On a valve actuator's output shaft, one part must hit the end stops and carry the hand lever. Heights are in mm from the plate under the stops; angles are about the shaft, in the shut position.

- Shaft: 16 mm square, diagonals at 0° and 90°, top at 23.5. The gear's hub, 29 across, ends at -2.
- Around the hub stands a collar, 30.6 bore and 38 outside, up to 1.4. Screw heads at radius 24 reach 1.65.
- Stops: faces at +115° and -115°, radius 28 to 42.5, top at 5.5; their screw heads reach 8.6 and come in to radius 30.5.
- Travel: 90° anticlockwise from shut to open.
- Lever: seats at 15, on two M3 screws 16.5 either side of the axis, at 0° and 180°; its skirt, radius 27, starts at 8.
- Stall torque: 67 Nm.
- Outside the gearbox, under the lever, splashed. 10,000 a year.

Shut, one face must touch the stop at -115°. Open, the other must reach +115° after 90°, so it starts at 25°. Two lobes carry these faces out to 42.5 mm radius.

At 67 Nm a face takes 1.9 kN at about 35.5 mm. The lobes are only 2.5 mm thick, to fit between the plate and the top of the stops, but each is about 16.7 mm wide where it leaves the round middle, 8 mm from the load. The bending stress there is 1,890 x 8 / (2.5 x 16.7² / 6) = 130 MPa.

The part is a stack of plain levels round one square hole, which sintering presses well. A zinc coat protects it from splashes. A 29 mm neck goes down inside the collar to rest on the hub. The lobes start at 2, just above the screw heads. Above them the part narrows to 51.5 mm, then to a boss with two ears for the M3 threads. A 5 mm cross hole takes a set screw onto a flat of the shaft.

The part in CadQuery (millimetres):

```python
"""Stop arm. Here z = 0 lies 54 mm below the plate under the stops."""

from math import cos, radians, sin, sqrt
import cadquery as cq


def polar(r, angle):
    return r * cos(radians(angle)), r * sin(radians(angle))


TRAVEL = 90
SQUARE = 16
SQUARE_PLAY = 0.15
JOURNAL_D = 30
HUB_Z = (28, 52)
SET_SCREW_Z = (22.5, 65.5)
STOP_R = (28, 42.5)
STOP_FACE = 115
LOBE_TOP = 58.5
ARM_R, LOBE_SPAN, ARM_Z, COLLAR_Z, BOSS_Z = 27.5, 12, 56, 61.7, 69
LEVER_SCREWS = [(-16.5, 0), (16.5, 0)]


def level(z):
    return cq.Workplane("XY", origin=(0, 0, z))


def lobe(face, way):
    tip = polar(STOP_R[1], face)
    back = polar(STOP_R[1] + 1.5, face + way * LOBE_SPAN)
    root = polar(ARM_R - 0.5, face + way * 62)
    middle = (ARM_Z + LOBE_TOP) / 2
    return (
        level(ARM_Z)
        .polyline([(0, 0), tip, back, root])
        .close()
        .extrude(LOBE_TOP - ARM_Z)
        .edges(cq.selectors.NearestToPointSelector((*tip, middle)))
        .fillet(1)
        .edges(cq.selectors.NearestToPointSelector((*back, middle)))
        .fillet(3)
    )


arm = level(HUB_Z[1]).circle((JOURNAL_D - 1) / 2).extrude(ARM_Z - HUB_Z[1])
lobes = (
    level(ARM_Z)
    .circle(ARM_R)
    .extrude(LOBE_TOP - ARM_Z)
    .union(lobe(-STOP_FACE, 1))
    .union(lobe(STOP_FACE - TRAVEL, -1))
)
collar = level(LOBE_TOP).circle(ARM_R - 1.75).extrude(COLLAR_Z - LOBE_TOP)
boss = (
    level(COLLAR_Z)
    .circle(JOURNAL_D / 2)
    .extrude(BOSS_Z - COLLAR_Z)
    .union(level(COLLAR_Z).slot2D(40, 8).extrude(BOSS_Z - COLLAR_Z))
)
arm = arm.union(lobes).union(collar).union(boss)

square_hole = (
    level(HUB_Z[1] - 1)
    .polygon(4, (SQUARE + SQUARE_PLAY) * sqrt(2))
    .extrude(BOSS_Z - HUB_Z[1] + 2)
)
lever_holes = level(ARM_Z).pushPoints(LEVER_SCREWS).circle(3 / 2).extrude(BOSS_Z - ARM_Z)

# For a set screw onto a flat of the square shaft.
cross_hole = (
    cq.Workplane(cq.Plane(origin=(0, 0, SET_SCREW_Z[1]), xDir=(0, 0, 1), normal=(1, 1, 0)))
    .circle(5 / 2)
    .extrude(20)
)

result = arm.cut(square_hole).cut(lever_holes).cut(cross_hole)
```
